The elbow of a hand-guided lifting arm has a parking brake, and the brake needs something to stand on.

Datum: the elbow's upright axis, x outwards. A round bearing housing of 114 mm diameter stands on that axis between two upright side plates, 114 apart, which end at x = 90. The brake's carrier, 10 thick, lies on top of your part and is held by two M12 × 25 screws at x = 72, y = ±20. The brake's body starts at x = 91, and a turning disc runs 30 mm below your part's underside.

When the disc is pushed round, the brake pulls sideways with up to 1.7 kN at x = 128. It carries nothing else but its own weight. Sixty a year, indoors.

The pull acts 56 mm outside the screws, which answer with a couple of 1,700 × 56 / 40 = 2.4 kN each. With half the pull itself, 0.85 kN square to that, each takes 2.5 kN across. The pull also acts at the disc, some 45 mm below the carrier, and tips it: that draws on one screw with at most 1,700 × 45 / 40 = 1.9 kN. All this is little for M12, so ordinary S235 will do, and 12 mm of plate gives the thread one diameter of depth. The screws come out 3 mm below, far above the disc.

The plate fills the whole 114 mm between the side plates and ends flush with them at x = 90, 1 mm short of the brake. A round cut-out of 57.2 mm radius fits it to the housing. Its two ears reach back beside the housing to x = 30, so each side has 60 mm to weld along.

It is one laser-cut piece. The two holes are drilled early but tapped only after welding, so heat and spatter don't spoil the threads.

CAD program (build123d, mm):

```python
"""Elbow shelf. Between the elbow's plates, under the tongue of the caliper's carrier"""

from build123d import *

FORK = 114  # between the elbow's side plates, and the housing's diameter
ELBOW_AXIS = 140
ELBOW_FRONT = 230
ELBOW_PAD_R = 128
SHELF_T = 12
TONGUE_SCREWS = ((-56, -20), (-56, 20))

with BuildPart() as shelf:
    with BuildSketch():
        with Locations((30, 0)):
            Rectangle(ELBOW_FRONT - ELBOW_AXIS - 30, FORK, align=(Align.MIN, Align.CENTER))
        Circle(FORK / 2 + 0.2, mode=Mode.SUBTRACT)
    extrude(amount=SHELF_T)
    with Locations(*[(ELBOW_PAD_R + x, y) for x, y in TONGUE_SCREWS]):
        Hole(12 / 2)

result = shelf.part
```
